Between a bend and a tee in a fire robot's water manifold, 183 apart, this piece carries 80 l/s and holds all the manifold's taps. Both neighbours end square, 114.3 outside and 106.3 inside. Distances run from the bend's end. On the left, bosses with 23.6 spigots sit at 83 and 143; on the right there is one at 43, and below one at 155 to drain it. A relief valve's stub, 60.3 in diameter, enters on the right at 128 and reaches 9 in from the pipe's side: that takes it through the wall toward the bend and the tee, but only 0.4 into it at the stub's top and bottom. Pressure reaches 16 bar. Water may hold foam or salt, and the pipe dries out between uses. We need 60 a year.

With both ends given as DN100, I saw 183 off standard 114.3 x 4 pipe in 316L. It butts on its neighbours without a step and welds to them. 304 would miss one need: it pits where salt water dries on it, first at the welds and round the spigots. So I ask the designers of the bend, the tee, the bosses and the stub, which are welded to this pipe, for 316L too, in the sizes they have. The welds take 316L filler and are then pickled, and the manifold is flushed with fresh water after salt or foam; it needs no paint inside.

At 16 bar the plain wall sees 1.6 × 106.3 / 8 = 21 MPa. Even five times that beside the large opening is 105 MPa, well under what 316L bears, so the pipe needs no reinforcing collar.

The four boss holes are drilled 24, which gives their spigots 0.4 of play. The relief stub's hole is milled to 60.6. It ends 25 from the tee's weld and 43 from the next hole on that side, so each weld has sound pipe around it. The pipe is passivated after welding.

The model, in CadQuery:

```python
"""Main pipe, in stainless steel 316L."""

import cadquery as cq

LEFT, RIGHT = 1, -1
BOSS = (32, 24)
PAN_Y = 1165
PIPE_D = 114.3
PIPE_WALL = 4
ELBOW_R = 152
TEE_C = 105
TEE_Y = 1605
MIST_BOSS_Y = 1400
DRAIN_Y = 1472
SENSOR_Y = 1360
BLEED_Y = 1460
RELIEF_Y = 1445
RELIEF_STUB = (50, 60.3, 9, 45)


def drill(body, places, diameter, depth):
    """Holes that go in at these places along their -z."""
    for place in places:
        body = body.cut(cq.Workplane(place).circle(diameter / 2).extrude(-depth))
    return body


def on_main_pipe(x, down, y):
    """A place on the main pipe's outside, in its own frame: z runs from the bend's end to the tee, +x is left and +y is down. The argument y counts from the robot's datum, where the bend ends at 1317."""
    return cq.Plane((x * PIPE_D / 2, down * PIPE_D / 2, y - PAN_Y - ELBOW_R), (0, 0, 1), (x, down, 0))


PIPE_PORTS = [on_main_pipe(LEFT, 0, MIST_BOSS_Y), on_main_pipe(RIGHT, 0, SENSOR_Y), on_main_pipe(0, 1, DRAIN_Y), on_main_pipe(LEFT, 0, BLEED_Y)]
RELIEF_PORT, RELIEF_HOLE = on_main_pipe(RIGHT, 0, RELIEF_Y), RELIEF_STUB[1] + 0.3


def make_main_pipe():
    pipe = (
        cq.Workplane("XY")
        .circle(PIPE_D / 2)
        .circle(PIPE_D / 2 - PIPE_WALL)
        .extrude(TEE_Y - TEE_C - PAN_Y - ELBOW_R)
    )
    pipe = drill(pipe, PIPE_PORTS, BOSS[1], 12)
    return drill(pipe, [RELIEF_PORT], RELIEF_HOLE, 20)


result = make_main_pipe()
```
